A position sensor inside a servo must follow the output gear without play, as lost motion makes the control hunt. The gear has a round-ended slot in its underside, 5.4 x 3.0 mm and 2.4 mm deep; the sensor's shaft, 3 mm across with two flats 1.5 mm apart, comes up into it from below on the same axis and stops 0.2 mm short of the slot's floor. This part couples the two, is fitted in the gear before the shaft enters, carries only the sensor's friction over 190 degrees of travel, and is needed 1,200 times a year.

Even 0.05 mm of play on flats 2.6 mm wide would be about 1 degree either way, so the coupling has to be squeezed on both sides. That calls for a soft, tough plastic. TPU is moulded to shape in one shot.

The sleeve is a round-ended ring, 5.5 x 3.1 mm outside, 0.1 mm over the slot each way, so it stays in the gear. The space between slot and flat is 0.75 mm and the wall is 0.9 mm, which squeezes it by about a sixth. The opening is 3.7 mm long, so the shaft's round edges stay free and only the flats are gripped.

It is 2.3 mm high, just less than the slot's depth. The upper outer edge is bevelled 0.3 mm to enter the slot, and the lower inner edge to receive the shaft.

The part in build123d (millimetres):

```python
"""Sensor sleeve."""

from build123d import *

LEAD_IN = 0.3
POT_SLOT_L = 5.4
POT_SLOT_W = 3
SLEEVE_H, SLEEVE_WALL, SLEEVE_PRESS = 2.3, 0.9, 0.1  # squeezed between the slot and the sensor's flats, so that they have no backlash


def rim(part, z):
    """The outer edges of the faces that lie at height z."""
    return [e for f in part.faces().filter_by(Plane.XY) if abs(f.center().Z - z) < 1e-4 for e in f.outer_wire().edges()]


length, width = POT_SLOT_L + SLEEVE_PRESS, POT_SLOT_W + SLEEVE_PRESS
with BuildPart() as p:
    with BuildSketch():
        SlotOverall(length, width)
        SlotOverall(length - 2 * SLEEVE_WALL, width - 2 * SLEEVE_WALL, mode=Mode.SUBTRACT)
    extrude(amount=SLEEVE_H)
    chamfer(p.faces().sort_by(Axis.Z)[0].inner_wires()[0].edges() + rim(p, SLEEVE_H), LEAD_IN)

result = p.part
```
